- Opens a robot finger about its hinge pin whenever the tendon lets go. Origin on the pin; X the way the finger opens, Z up, Y along the pin.
- The finger swings from 7° to 150° above flat. It needs at least 25 N mm at 7° to stay open in any attitude, and no more than 150 N mm at 150°.
- Room in the finger: a pocket 12 across and 14 long (y ±7), round a 7.6 mm bushing.
- Fixed side: a wall at x 6.5 whose top edge is at z −8.9, reached through a slit from y 5.2 to 7. A circuit board lies at z −10.7.
- Moving side: the pocket's rear wall, 5.8 behind the pin along the finger.
- Many thousand cycles, dry. Show it fitted at 108°.
- 20 a year for this finger.

Room is tight and the swing is 143°, so stress at full close decides everything. I fill the pocket: music wire of 1.1 mm on a mean diameter of 10.4, with 10.4 turns when free. That gives about 42 N mm/rad.

Wound up by 38° at the open stop it gives 28 N mm, just over the 25 needed. At full close it has turned 181° and gives 133 N mm. The wire then sees about 1,100 MPa, roughly half the strength of high-grade music wire, so it should neither take a set nor tire early.

The coil gains turns as the finger closes, so it is wound at a pitch of 1.15 and grows to 13.6 long, inside the 14. The fixed leg is 10.8 long: it runs down through the slit, bears on the wall over 1.5 mm and stops 0.3 above the board. The other leg, 7 long, lies along the pocket's rear wall. Both are straight, which keeps the coiling simple.

CAD program (CadQuery, mm):

```python
"""Return spring B."""

import math
import cadquery as cq


def polar(r, angle, centre=(0, 0)):
    return centre[0] + r * math.cos(math.radians(angle)), centre[1] + r * math.sin(math.radians(angle))


WIRE_D = 1.1
COIL_R = 5.2
COIL_PITCH = 1.15
COIL_Y = 6.3
FIXED_LEG = 10.8
FIXED_LEG_ANGLE = 94
LINK_LEG = 7
COIL_TURNS = 11
LIFT = {"A": 64, "B": 108, "T": 30}


def spring_wrap(lift):
    """Degrees of wire in the return spring's coil, as fitted."""
    return COIL_TURNS * 360 + lift - 90 - FIXED_LEG_ANGLE


def spring_path(lift):
    """About the coil's axis, along +z: fixed leg, coil in half turns, and the leg that bears in the link."""
    wrap = spring_wrap(lift)
    height = COIL_PITCH * wrap / 360
    start_angle = FIXED_LEG_ANGLE - 90
    start = cq.Vector(*polar(COIL_R, start_angle), 0)
    end = cq.Vector(*polar(COIL_R, start_angle + wrap), height)
    first, last = [cq.Vector(*polar(1, FIXED_LEG_ANGLE + turn), 0) for turn in (0, wrap)]

    n = 2 * COIL_TURNS
    turn = cq.Wire.makeHelix(COIL_PITCH, height / n, COIL_R).Edges()[0]
    turns = [
        turn.moved(cq.Location((0, 0, k * height / n), (0, 0, 1), start_angle + k * wrap / n))
        for k in range(n)
    ]
    fixed_leg = cq.Edge.makeLine(start - first * FIXED_LEG, start)
    link_leg = cq.Edge.makeLine(end, end + last * LINK_LEG)
    return cq.Wire.assembleEdges([fixed_leg, *turns, link_leg])


lift = LIFT["B"]

first = cq.Vector(*polar(1, FIXED_LEG_ANGLE), 0)
leg_end = cq.Vector(*polar(COIL_R, FIXED_LEG_ANGLE - 90), 0) - first * FIXED_LEG

# In the finger base's frame, about the pin
result = (
    cq.Workplane(cq.Plane(origin=leg_end, xDir=(0, 0, 1), normal=first))
    .circle(WIRE_D / 2)
    .sweep(spring_path(lift), transition="transformed")
    .rotate((0, 0, 0), (1, 0, 0), 90)
    .translate((0, COIL_Y, 0))
)
```
